Design the body of a drive wheel for a robotic lawn mower. It joins a steel hub to a soft tread and carries a decorative cover.

Datum: the tread's inner edge, z = 0, with z pointing outward along the axle.
- Steel hub: hexagon 19 mm across flats, from z = 2 to 28. A 16 mm washer must press on its outer end, on steel only.
- Tread: TPE, from z = 0 to 62, inside radius about 98.4 mm, base radius 100 mm. It must neither turn nor creep inward.
- Cover: five screw bosses on a 70 mm radius end at z = 41. They take 3.9 × 13 mm screws, driven from the inner side so that none show.
- The fixed axle housing ends at z = -5.
- Loads: 155 N upward at z = 31, and 7 N m of torque either way.
- Outdoors and wet; 40,000 a year.

ABS is tough and cheap enough for a large moulding, and it can be injected straight round the steel hub. Lips 2 mm thick close over both ends of the hexagon and hold it. Each leaves a 17 mm opening, so the 16 mm washer reaches steel and the nut never squeezes plastic.

A 3 mm web near the inner face joins hub and rim. The load acts at z = 31, well outside that web, so ten ribs stand on it up to z = 26 and carry the bending from the hub's neck to the rim.

The rim is drafted 0.6° and thins from about 4 mm at the web to 2.8 mm at its open edge. Six keys, 4 mm wide and 1 mm high, stop the tread from turning. A low flange at z = 0 stops it from creeping inward.

Five sunk tubes bring the screw seats up to z = 41, with 3 mm under each screw head. They open on the inner side.

The part in CadQuery (millimetres):

```python
"""Wheel. Moulded round its steel hub, with a lip over each end."""

import math
import cadquery as cq

WALL = 3
DRAFT = 0.6
CLEAR_D = 4.5
TYRE_R = 100
RIM_R = 98.4
TYRE_W = 62
SPOKES, SPOKE_PHASE = 5, 14
COVER_SCREW_R = 70
COVER_SEAT = 41
HUB_START, HUB_END, RIM_TOP, TYRE_KEYS = 2, 28, 59.5, 6
HUB_HEX = 19
HUB_LIP = 2
HUB_LIP_D = 17


def slope(height):
    return abs(height) * math.tan(math.radians(DRAFT))


def bosses(root, tip, d):
    """Drafted posts, or the pockets that they leave, d across at the tip."""
    post = cq.Solid.makeCone(d / 2 + slope(tip - root), d / 2, tip - root, cq.Vector(0, 0, root))
    return (
        cq.Workplane("XY")
        .polarArray(COVER_SCREW_R, -SPOKE_PHASE, 360, SPOKES)
        .eachpoint(lambda loc: post.moved(loc))
    )


web, inner, lean = HUB_START + WALL, RIM_R - 4, slope(RIM_TOP)
neck, lip = HUB_HEX / 2 + 3.4, HUB_LIP_D / 2

# The outside of the rim (r, z), onto which the tread is moulded
rim_line = [(TYRE_R - 0.2, -2), (TYRE_R - 0.3, 0), (RIM_R, 0), (RIM_R - lean, RIM_TOP)]
drum = [(inner, HUB_START), (inner + 0.4, -2), *rim_line, (inner + lean, RIM_TOP), (inner, web)]
inner_lip = [
    (lip, HUB_START),
    (lip + 0.2, HUB_START - HUB_LIP),
    (neck, HUB_START - HUB_LIP),
    (neck + 0.4, HUB_START),
]
outer_lip = [
    (neck + 0.3, web),
    (neck, HUB_END + HUB_LIP),
    (lip + 0.2, HUB_END + HUB_LIP),
    (lip, HUB_END),
]
body = (
    cq.Workplane("XZ")
    .polyline(inner_lip + drum + outer_lip)
    .close()
    .revolve(360, (0, 0, 0), (0, 1, 0))
)

tyre_keys = (
    cq.Workplane("XY")
    .polarArray(RIM_R - 0.5, 0, 360, TYRE_KEYS)
    .rect(3, 4)
    .extrude(TYRE_W / 3 - 2, taper=DRAFT)
)

# Drafted ribs from hub to rim, 1.7 thick at the tip
rib_start, rib_end, rib_height = neck - 1, RIM_R - 2.4, HUB_END - 2 - web
ribs = (
    cq.Workplane("XY", origin=(0, 0, web))
    .polarArray((rib_start + rib_end) / 2, -SPOKE_PHASE, 360, 2 * SPOKES)
    .rect(rib_end - rib_start + 2 * slope(rib_height), 1.7 + 2 * slope(rib_height))
    .extrude(rib_height, taper=DRAFT)
)

screw_holes = (
    cq.Workplane("XY", origin=(0, 0, web))
    .polarArray(COVER_SCREW_R, -SPOKE_PHASE, 360, SPOKES)
    .circle(CLEAR_D / 2)
    .extrude(COVER_SEAT - web)
)

hub_blank = (
    cq.Workplane("XY", origin=(0, 0, HUB_START))
    .polygon(6, 2 * HUB_HEX / math.sqrt(3))
    .extrude(HUB_END - HUB_START)
    .edges("|Z")
    .fillet(1)
    .rotate((0, 0, 0), (0, 0, 1), 30)
)

wheel = (
    body.union(tyre_keys)
    .union(ribs)
    # Sunk tubes take the cover's screws from the inner side
    .union(bosses(web, COVER_SEAT, 13))
    .cut(bosses(HUB_START, COVER_SEAT - WALL, 8.2))
    .cut(screw_holes)
    .cut(hub_blank)
)

result = wheel
```
